An electric motor drives a gear pump inside an oil-filled can. The part wanted holds the motor in line with the pump.

- Pump side: a flat block with a ring groove, 140 mm outside, 126 mm inside and 3.5 mm deep, centred on the pump shaft. Around it are four M6 threads on a 155 mm circle.
- Motor side: a face 152 mm from the block, with an 80 mm pilot 3 mm high and four M6 threads on a 100 mm circle.
- Between them stand the pump (66 × 92 mm, 68 mm long), two valves reaching 62 mm from the axis, and a 55 mm coupling centred 108 mm from the block.
- Torque is 20 N m, 28 at peak. The motor weighs 9 kg and the shaft lies level.
- Oil must circulate round the coupling.
- The whole must pass through a 212 mm opening.
- Eight a year.

The shafts stay in line only if both registers share one axis, so this is a turned part: a 6061 bell with a spigot at the foot and an 80 mm bore at the roof. The spigot is 139.9 mm across, 0.1 less than the groove. It is 3 mm long in a groove of 3.5, so the flange seats before the spigot bottoms.

The bore of 128 mm clears the valves by 2 mm. With a 6 mm wall the body is 140 mm outside, and the 170 mm foot flange still passes the opening. Peak torque is easily held: 28 N m at a radius of 77.5 mm is 90 N on each of the four foot screws.

The roof is 12 mm thick and takes the motor's screws from inside. Four 24 mm holes at 108 mm height let oil flow round the coupling.

CAD program (CadQuery, mm):

```python
"""Motor stand."""

import cadquery as cq

CLEAR = {3: 3.4, 4: 4.5, 5: 5.5, 6: 6.6, 8: 9, 10: 11, 12: 13.5, 16: 17.5}
STAND_L = 152
STAND_WINDOW = 108
OIL_WAY_D = 24
STAND_SEAT, STAND_SPIGOT = (140, 126, 3.5), 3  # the ring groove in the pump's block: outside, inside, depth

foot = cq.Workplane("XY").circle(170 / 2).extrude(10).edges("%CIRCLE").chamfer(0.5)
tube = cq.Workplane("XY").circle(140 / 2).extrude(STAND_L)
spigot = cq.Workplane("XY").circle((STAND_SEAT[0] - 0.1) / 2).extrude(-STAND_SPIGOT)
bore = cq.Workplane("XY", origin=(0, 0, -STAND_SPIGOT)).circle(128 / 2).extrude(STAND_SPIGOT + STAND_L - 12)
mouth = cq.Workplane("XY").circle(80 / 2).extrude(STAND_L)  # IEC B14 C120 face

stand = foot.union(tube).union(spigot).cut(bore).cut(mouth)
stand = stand.faces("<Z").edges().chamfer(0.5)
stand = stand.faces(">Z").edges(cq.selectors.RadiusNthSelector(0)).chamfer(0.5)
stand = stand.faces(">Z").edges(cq.selectors.RadiusNthSelector(-1)).chamfer(1)

stand_screws = cq.Workplane("XY").polarArray(77.5, 45, 360, 4).circle(CLEAR[6] / 2).extrude(10)
motor_screws = (
    cq.Workplane("XY", origin=(0, 0, STAND_L))
    .polarArray(50, 45, 360, 4)
    .circle(CLEAR[6] / 2)
    .extrude(-12)
)
stand = stand.cut(stand_screws).cut(motor_screws)

# oil ways
for plane in ("XZ", "YZ"):
    oil_way = cq.Workplane(plane, origin=(0, 0, STAND_WINDOW)).circle(OIL_WAY_D / 2).extrude(80, both=True)
    stand = stand.cut(oil_way)

result = stand
```
